- Closes the open side of an instrument box with mains inside.
- The box is 292 mm high and 140 mm deep over its edges. Lips 16 mm wide run along its top and bottom.
- M3 nuts in those lips: 270 mm apart in height and 100 mm in depth, centred on the opening.
- An earth lead from the box ends at an M4 press-in stud in this part, at mid-height and 44 mm behind the centre.
- About 7 W of heat must leave without a fan. No finger may get in.
- It is on the robot's outer left side, where people brush past.
- Mechanics take it off at each service.
- Yearly need: 300.

The lips already stiffen the opening, so the lid can be a flat plate: 1.5 mm DC01 steel, laser-cut and powder-coated, with no bends. It ends flush with the box at 292 x 140 mm, so no rim catches a sleeve, and its corners are rounded by 1 mm.

For the heat I cut two groups of five slots, 75 mm above and below the centre. Cool air enters low and warm air leaves high. Each slot is 70 mm long but only 2.5 mm wide, which keeps fingers out.

Four 3.4 mm holes take M3 screws. The lid touches the box only through paint, which is no safe earth, so a 4 mm hole holds a stud for its own earth lead. The stud is pressed in before coating; its thread and a 12 mm circle round it on the inner face are then masked, so that the lug clamps on bare steel. The plate is too long for the tumbler, and the edges of both faces are broken on the mill before coating.

The model, in build123d:

```python
"""Box lid, laid flat: x runs up the box, y to its rear and z outward, from the centre of the lid's inner face."""

import math
from build123d import *

BASE_W = 458
VENT_PITCH = 8
COLUMN_W = 28
COLUMN_Y = 336
BOX_W, BOX_H, BOX_T, BOX_Z = 100, 292, 1.5, 229
BOX_D = 140
LID_SCREW = 11
BOX_X = -BASE_W / 2 - COLUMN_W
LID_EARTH_YZ = (450, 375)
CLEARANCE = {3: 3.4, 4: 4.5, 5: 5.5, 6: 6.6, 10: 11}
POINT = math.tan(math.radians(20))
CUT = Mode.SUBTRACT
SIDES = (1, -1)


def facing(way, points):
    """Places at the points, with z along way."""
    return [Plane(p, (0, 1, 0) if abs(way[0]) > 0.5 else (1, 0, 0), way).location for p in points]


def corners(a, b):
    return [(i * a / 2, j * b / 2) for i in SIDES for j in SIDES]


def within(frame, places):
    return [frame * p for p in places]


def own(at, places):
    """The places in the coordinates of the piece that stands at at."""
    return within(at.inverse(), places)


def raised(places, by):
    return [p * Pos(0, 0, by) for p in places]


BOX_AT = Plane((BOX_X, COLUMN_Y + BOX_D / 2, BOX_Z + BOX_H / 2), (0, 0, 1), (-1, 0, 0)).location
LID_AT = BOX_AT * Pos(0, 0, BOX_W - BOX_T)
LID_EARTH, = facing((1, 0, 0), [(BOX_X - BOX_W + BOX_T, *LID_EARTH_YZ)])
LID_HOLES = facing((0, 0, 1), [(x, y, 0) for x, y in corners(BOX_H - 2 * LID_SCREW, BOX_D - 40)])


def turned(profile):
    """A round solid from its (radius, z) outline."""
    return Solid.revolve(Face(Wire.make_polygon([(r, 0, z) for r, z in profile])), 360, Axis.Z)


def sunk(places, profile):
    with Locations(*places):
        add(turned(profile), mode=CUT)


def drilled(places, d, depth, blind=False):
    sunk(places, [(0, 0), (d / 2, 0), (d / 2, -depth), (0, -depth - blind * d / 2 * POINT)])


def cleared(places, size, thickness):
    """Clearance holes from the joint face toward the head."""
    drilled(raised(places, thickness), CLEARANCE[size], thickness)


with BuildPart() as p:
    with BuildSketch():
        RectangleRounded(BOX_H, BOX_D, 1)
        with GridLocations(150, 0, 2, 1), GridLocations(VENT_PITCH, 0, 5, 1):
            SlotOverall(70, 2.5, rotation=90, mode=CUT)
    extrude(amount=BOX_T)
    cleared(LID_HOLES, 3, BOX_T)
    drilled(own(LID_AT, [LID_EARTH]), 4, BOX_T)

result = p.part
```
